This is the rear one of two sliding panes in a grinder's window. It must stay clear, and stop water, slurry and chips from the wheel.

Heights are from the lower groove's floor. The upper groove's floor is at 856 mm; both grooves are 6.8 wide and 14 deep. A pile strip 5 mm high, which can give 3, goes on the pane's top edge. Shut, the pane stands against the floor of a groove in the side post. The front pane's far edge is 372 mm from there and must be overlapped; its 18 mm edge trim passes 5.5 mm in front of our groove's centre. The pane slides 674 mm by hand, and the front one 256 mm the same way.

A lock holds it with 500 N through a steel striker, 26 wide, 32 high and 6 thick, centred 67 mm from the post's groove floor at 814 mm. The striker's inner face lies 5.5 mm behind the groove's centre. The rear window is the mirror image, with its lock equally high. 40 panes a year.

Polycarbonate, because it is clear and doesn't shatter when a chip hits it. Sheet of 6 mm runs freely in the 6.8 mm groove.

The height is 850.8 mm: 856 less the 5 mm strip and 0.2 mm of play. Warming by 30 K lengthens it by about 1.7 mm, which the strip takes up. The width of 390 mm overlaps the front pane by 18 mm, the depth of its trim.

That trim passes only 2.5 mm in front of the pane, so a handle can't stand out. A finger pull, 20 x 80 mm and 3 mm deep, is cut into the outer face instead. Alone it doesn't serve the whole travel: even with the front pane slid back, the pull goes behind it after about 580 mm (372 + 256 - 45), so the last 94 mm, and the start of the way back, would have no grip. A second pull is therefore cut into the inner face at mid-height, 12 x 80 mm and 3 mm deep, 4 mm from the end that shuts. A hand reaches it through the opening, round the pane's end. With the pane fully back, that end still stands 13 mm clear of the frame's middle post behind it, so 9 mm of the pull's width is open to the fingertips.

The striker sits in a pocket 3.5 mm deep in the inner face. The pocket's wall takes the lock's 500 N at about 4.4 MPa, so the glue doesn't carry it alone. A second pocket at the other end lets the same pane, turned over, serve the rear window. The outline and all recesses are routed from sheet, from both sides.

The model, in OpenSCAD:

```openscad
// Inner pane: the rear one of the front window, in the grinder's coordinates.
// x runs from the grinder's left side, y backward from its front, z up from the ground.
// The lower groove's floor is at z = 1171, the side post's groove floor at x = 1107, the groove's centre at y = 18.5.

$fn = 96;

LENGTH = 1150;
SILL_Z = 1150;
ROOF_Z = 2070;
SKIN = 2;
TUBE_H = 20;
INNER_X = [SKIN + TUBE_H, LENGTH - SKIN - TUBE_H];
CEILING = ROOF_Z - SKIN;
WINDOW_TOP = CEILING - TUBE_H;
TRACK_W = 23;
TRACK_H = 35;
GROOVE = 14;
GROOVE_OFF = 5;
TRACK_Y = SKIN + TRACK_W / 2;
GROOVE_FLOOR = TRACK_H - GROOVE;
PANE_T = 6;
HEAD_ROOM = 5;
PANE_Z = [SILL_Z + GROOVE_FLOOR + 0.2, WINDOW_TOP - GROOVE_FLOOR - HEAD_ROOM];
INNER_PANE = [717, INNER_X[1] - GROOVE_FLOOR];
INNER_PANE_Y = TRACK_Y + GROOVE_OFF - PANE_T / 2;
BOLT_Z = 1985;
STRIKER = [26, 32, 6];
STRIKER_SEAT = 3.5;  // it is bonded into a pocket of the pane
INNER_BOLT = [1040, INNER_PANE_Y + PANE_T];
eps = 0.01;

// A block between two corners, its edges along y rounded by r.
module block(x0, x1, y0, y1, z0, z1, r = 0) {
    if (r > 0)
        translate([x0 + r, y1, z0 + r])
            rotate([90, 0, 0])
                linear_extrude(y1 - y0)
                    offset(r = r)
                        square([x1 - x0 - 2 * r, z1 - z0 - 2 * r]);
    else
        translate([x0, y0, z0])
            cube([x1 - x0, y1 - y0, z1 - z0]);
}

// A pocket near each end, as the rear window's pane is the front window's turned over.
module striker_seats(x, y) {
    w = STRIKER[0] / 2 + 0.1;
    h = STRIKER[1] / 2 + 0.1;
    for (z = [BOLT_Z, PANE_Z[0] + PANE_Z[1] - BOLT_Z])
        block(x - w, x + w, y - STRIKER_SEAT, y + eps, z - h, z + h, r = 6);
}

module pane() {
    middle = (PANE_Z[0] + PANE_Z[1]) / 2;
    difference() {
        block(INNER_PANE[0], INNER_PANE[1], INNER_PANE_Y, INNER_PANE_Y + PANE_T, PANE_Z[0], PANE_Z[1]);
        striker_seats(INNER_BOLT[0], INNER_BOLT[1]);
        // finger pull in the outer face
        block(INNER_PANE[1] - 45, INNER_PANE[1] - 25, INNER_PANE_Y - eps, INNER_PANE_Y + 3, middle - 40, middle + 40, r = 8);
        // second pull, in the inner face, for when the first is behind the front pane
        block(INNER_PANE[1] - 16, INNER_PANE[1] - 4, INNER_PANE_Y + PANE_T - 3, INNER_PANE_Y + PANE_T + eps, middle - 40, middle + 40, r = 5);
    }
}

pane();
```
